Two level beams, one above the other at 718.4 mm between centres, form the end frame of a gantry portal. This is the beam; both are alike. It runs between two upright plates that face each other 3,377.7 mm apart, each 228 wide. Four braces at 45°, 203.2 mm wide across the frame, meet the side that faces the other beam. The lower beam's centre is 2,563 mm above the floor, and a loaded car 2,250 high drives in underneath. When the carriage brakes, the beam takes 8.5 kN of push or pull. Clay dust and damp all year. 24 a year.

The joints govern here. The beam needs a face as wide as the 203.2 mm braces, and it must stay inside the 228 mm end plates with room for a weld. An S235 tube of 203.2 x 101.6 x 3.175, laid flat, gives both, with 12.4 mm of plate on each side.

Lying flat, it reaches only 50.8 mm below its centre, so the lower one ends at 2,512 mm and clears the car by 262. Stress is small: 8,500 N on about 1,870 mm² is 4.5 N/mm². It is sawn square to 3,377.7 mm, with no other machining than a 7 mm vent at mid-length, in a narrow side, for the air that welding would trap.

The model, in FreeCAD:

```python
"""End chord: the level beam, drawn standing on one end, with its length along z and its 203.2 width along x."""

import FreeCAD as App
import Part
from FreeCAD import Vector

T10 = 9.53
THIN = 3.175
VENT = 7  # hole in each tube that welding closes
GAUGE = 3600  # between the two runways
POST, CHORD = 203.2, 101.6
END_CHORD = GAUGE - POST - 2 * T10
X = Vector(1, 0, 0)


def drill(piece, diameter, depth, way, points):
    """Holes from each point along the way, in the piece being built."""
    return piece.cut([Part.makeCylinder(diameter / 2, depth, point, way) for point in points])


def rounded_bar(width, height, length, radius):
    """A bar standing on z = 0, centred on the z axis, with its upright edges rounded."""
    bar = Part.makeBox(width, height, length, Vector(-width / 2, -height / 2, 0))
    upright = [e for e in bar.Edges if abs(e.CenterOfMass.z - length / 2) < 0.01]
    return bar.makeFillet(radius, upright)


width = POST
height = CHORD
wall = THIN
length = END_CHORD
vent = True

outside = rounded_bar(width, height, length, 2 * wall)
inside = rounded_bar(width - 2 * wall, height - 2 * wall, length, wall)
part = outside.cut(inside)
if vent:
    part = drill(part, VENT, wall, X, [Vector(-width / 2, 0, length / 2)])

result = part
Part.show(result)
```
